- This cover is the floor and rear wall of a slot across the nose of a delivery robot, through which a lidar looks out.
- Datum: centre line, floor, and distances ahead of the body's mid-length.
- Lidar: 62 mm round, axis 290 ahead, top 184 high, scanning near 170. It needs at least 220° of free view. Its foot, 72 x 46, stands 104 high and is held by four screws at ±31 and ±18 from the axis.
- Body outline: 560 wide, sides drawn in by 3° from 215 ahead, front arc R850 to 350 ahead, corners R60.
- The skirt below ends 110 high. The underside of the sill above the slot is 196 high at the nose and falls by 3° toward the rear, to 189 where it ends, 215 ahead.
- The side shells leave a notch up to 189 high that ends 100 ahead.
- Four M4 threaded posts, tops 134 high, at x ±228, 152 and 258 ahead.
- Wiped daily with chlorine solution; no load but a cleaner's hand.
- 300 a year. It must come off without dismantling the cabinet above.

The floor has to pass under the scan and the wall behind it. I put the floor at 137, which is the posts plus a 3 mm wall, and 33 mm under the scan. The wall stands 120 ahead of mid-length, 170 behind the lidar's axis. At the body's sides that leaves the view open to 31° behind square, 242° in all.

At 300 a year a formed ABS sheet suits a wide, shallow shell. It needs draft, so the sides lean 2° and the wall 3°. The foot of the wall has R22 and the outer edges R18, which forms evenly and leaves no corner for dirt.

The lidar stands 47 mm above this floor with only 7 mm over it, so the cover cannot be lifted over it. The 80 mm square opening lets a key reach the lidar's foot screws; then both slide out forward, with the lidar raised just over 6 mm to pass the skirt's edge. Four 5 mm holes take the cover's screws. A 1 mm gap separates it from its neighbours.

The part in CadQuery (millimetres):

```python
"""Base cover. In service it slides out forward, together with the lidar."""

import math
import cadquery as cq

SIDES = (-1, 1)  # left, right
WIDTH, LENGTH = 560, 700
FRONT_R, CORNER_R = 850, 60
SEAM_Y = 215  # the side shells meet the front and rear shells here
DRAFT = 3
WALL, GAP = 3, 1  # of the formed shells, and between them
SKIRT_TOP = 110
BASE_TOP, BASE_EDGE_R, BASE_DRAFT = 137, 18, 2
SLOT_Y, SLOT_FOOT_R = -120, 22  # rear wall of the lidar slot
SLOT_END, SLOT_TOP = -100, 189  # the slot's notch in the side shells
LIDAR_Y, LIDAR_CUT = -290, 80
COVER_SCREWS = [(side * 228, y) for side in SIDES for y in (-258, -152)]
SILL_Z = 195


def tan(degrees):
    return math.tan(math.radians(degrees))


def plan(inset):
    """The outline from above, drawn in at the sides and ends."""
    half, run = WIDTH / 2 - inset, LENGTH / 2
    right = [
        (half - run * tan(DRAFT), -SEAM_Y - run),
        (half, -SEAM_Y),
        (half, SEAM_Y),
        (half - run * tan(DRAFT), SEAM_Y + run),
    ]
    left = [(-x, -y) for x, y in right]
    return (
        cq.Sketch()
        .polygon([*right, *left, right[0]])
        .push([(0, LENGTH / 2 - FRONT_R)])
        .circle(FRONT_R - inset, mode="i")
        .reset()
        .push([(0, FRONT_R - LENGTH / 2)])
        .circle(FRONT_R - inset, mode="i")
        .reset()
        .vertices(">Y or <Y")
        .fillet(CORNER_R - inset)
        .reset()
    )


def base_top(depth):
    """Floor and rear wall of the lidar slot."""
    low, high = SKIRT_TOP - 20, SILL_Z + 40
    foot = (SLOT_Y + depth, BASE_TOP - depth)
    outline = cq.Workplane().placeSketch(
        *[
            plan(depth + (z - SKIRT_TOP) * tan(BASE_DRAFT)).moved(cq.Location(cq.Vector(0, 0, z)))
            for z in (low, high)
        ]
    ).loft(ruled=True)
    body = (
        cq.Workplane("YZ", origin=(-WIDTH, 0, 0))
        .polyline(
            [
                (-LENGTH, low),
                (0, low),
                (0, high),
                (foot[0] + (high - foot[1]) * tan(DRAFT), high),
                foot,
                (-LENGTH, foot[1]),
            ]
        )
        .close()
        .extrude(2 * WIDTH)
        .edges(cq.selectors.NearestToPointSelector((0, *foot)))
        .fillet(SLOT_FOOT_R + depth)
        .intersect(outline)
    )

    def on_rim(edge):
        c = edge.Center()
        return foot[1] - 1 < c.z < high - 1 and c.y < SLOT_END and (abs(c.x) > 1 or c.y < -SEAM_Y)

    return body.edges().filter(on_rim).fillet(BASE_EDGE_R - depth)


room = cq.Workplane(origin=(-400, -LENGTH, SKIRT_TOP + GAP)).box(
    800, LENGTH + SLOT_END - GAP, SLOT_TOP - SKIRT_TOP - 2 * GAP, centered=False
)

lidar_opening = (
    cq.Workplane(origin=(0, LIDAR_Y, 0))
    .rect(LIDAR_CUT, LIDAR_CUT)
    .extrude(SILL_Z)
    .edges("|Z")
    .fillet(6)
)

screw_holes = (
    cq.Workplane(origin=(0, 0, BASE_TOP))
    .pushPoints(COVER_SCREWS)
    .circle(5 / 2)
    .extrude(-2 * WALL)
)

cover = (
    base_top(0)
    .intersect(room)
    .cut(base_top(WALL))
    .cut(lidar_opening)
    .cut(screw_holes)
)

result = cover
```
